The seal for a vane that air at 0.15 to 0.7 MPa swings through up to 100 degrees, 90 of them in as little as 0.07 s. The steel vane is a blade 2.6 mm thick with 5 mm root radii, reaching 8.3 mm from the shaft's axis, on a 9 mm hub; both are 16.6 mm long and centred in a greased chamber of 20 mm bore and 20 mm length with 2 mm corners. The shaft leaves the hub at 7 mm diameter in front and 5 mm behind, where the end wall has an O-ring recess 6.65 mm across, which opens to 7.25 mm at its mouth. Air must pass neither round the blade nor along the hub's ends, and the actuator has to start at the lowest pressure; 3,000 a year.

A loose seal would need a groove in a 2.6 mm blade, so I mould nitrile straight onto the primed steel. It covers the blade as a jacket 5 mm thick overall, up to 1.2 mm on each side, which stops 0.9 mm short of the chamber.

On the blade, only a lip touches. It is 0.6 mm wide, stands 0.2 mm beyond the bore and both ends when free, and follows the rounded corners. A rib 2.4 mm wide, 0.5 mm from the wall, backs it against the pressure. A wider lip would seal too, but would drag more at 0.15 MPa.

The lip runs into a ring on each end of the hub, so there is no gap beside the shaft. Each ring is dished: only a 0.3 mm rim is squeezed, while at the rear the middle lies level with the end wall and keeps the O-ring in its recess: the gap left at the mouth is 0.3 mm wide, and the O-ring's cord is 1 mm. The mould has to come off both ends of the shaft, so its parting line crosses the lip once, on the straight edge along the bore. Flash there would leak, so it is trimmed to 0.05 mm at most, which the 0.2 mm squeeze takes up.

CAD program (CadQuery, mm):

```python
"""Vane seal. A jacket on the blade, with a lip along three edges that closes in a dished ring on each shoulder of the hub; drawn free.
z runs forward along the shaft's axis, with the chamber's middle at z = -27; the blade is on +x."""

import cadquery as cq

SHAFT_D = 5
BORE_D, HUB_D, CHAMBER_L, CHAMBER_Z = 20, 9, 20, -27
CORNER_R = 2                            # the lip follows it; it leads the lip into each half of the chamber, and meets the bore's mouth at 25 degrees
CHAMBER_FRONT, CHAMBER_REAR = CHAMBER_Z + CHAMBER_L / 2, CHAMBER_Z - CHAMBER_L / 2
REAR_GLAND_D = 6.65
STEM_D, STEM_Z, SHAFT_REAR = 7, -1.5, -54
LEVER_PLAY, BEARING_PLAY = 0.02, 0.01   # it slides in both, so that the vane centres itself
SHOULDER_R = 0.8
BLADE_T, BLADE_INSET, BLADE_ROOT_R = 2.6, 1.7, 5
JACKET_T, JACKET_INSET, RIB_W, RIB_INSET = 5, 0.9, 2.4, 0.5
LIP_W, LIP_SQUEEZE, RING_LAND, RING_DISH = 0.6, 0.2, 0.3, 0.7
OUTWARD = (False, True, True)


def chamber_space(inset):
    """The chamber, less inset at its bore and both ends; its middle is at z = 0."""
    return (
        cq.Workplane()
        .cylinder(CHAMBER_L - 2 * inset, BORE_D / 2 - inset)
        .edges("%CIRCLE")
        .fillet(CORNER_R - inset)
        .rotate((0, 0, 0), (0, 0, 1), 180)
    )


HUB_FRONT, HUB_REAR = CHAMBER_FRONT - BLADE_INSET, CHAMBER_REAR + BLADE_INSET
STEM_GROUND_D, REAR_GROUND_D = STEM_D - LEVER_PLAY, SHAFT_D - BEARING_PLAY


def make_vane_shaft():
    """Hub and blade, with the plain journals on both sides."""
    middle = cq.Workplane("XY", origin=(0, 0, CHAMBER_Z))
    hub_l = HUB_FRONT - HUB_REAR
    blade = middle.box(BORE_D / 2 - BLADE_INSET, BLADE_T, hub_l, centered=OUTWARD)
    stem = middle.circle(STEM_GROUND_D / 2).extrude(STEM_Z - CHAMBER_Z)
    rear = middle.circle(REAR_GROUND_D / 2).extrude(SHAFT_REAR - CHAMBER_Z)
    shoulders = (cq.selectors.NearestToPointSelector((0, 0, HUB_FRONT))
                 + cq.selectors.NearestToPointSelector((0, 0, HUB_REAR)))
    return (
        middle.cylinder(hub_l, HUB_D / 2)
        .union(blade)
        .edges("|Z").edges("<X").fillet(BLADE_ROOT_R)
        .union(stem)
        .union(rear)
        .edges(shoulders).fillet(SHOULDER_R)
    )


end, land = CHAMBER_L / 2 + LIP_SQUEEZE, HUB_D - 2 * RING_LAND
# Only a ring's rim is squeezed; its middle keeps the O-ring in the rear gland
ring = [(0, CHAMBER_L / 2), (REAR_GLAND_D, CHAMBER_L / 2), (land - RING_DISH, end - RING_DISH), (land, end), (HUB_D, end)]
seal = (
    cq.Workplane("XZ")
    .polyline([(d / 2, CHAMBER_Z + side * z) for side in (1, -1) for d, z in ring[::side]])
    .close()
    .revolve(360, (0, 0, 0), (0, 1, 0))
)
for width, inset in ((JACKET_T, JACKET_INSET), (RIB_W, RIB_INSET), (LIP_W, -LIP_SQUEEZE)):
    layer = (
        cq.Workplane()
        .box(BORE_D, width, 2 * CHAMBER_L, centered=OUTWARD)
        .cut(cq.Workplane().cylinder(2 * CHAMBER_L, HUB_D / 2))
        .intersect(chamber_space(inset))
    )
    seal = seal.union(layer.translate((0, 0, CHAMBER_Z)))

result = seal.cut(make_vane_shaft())
```
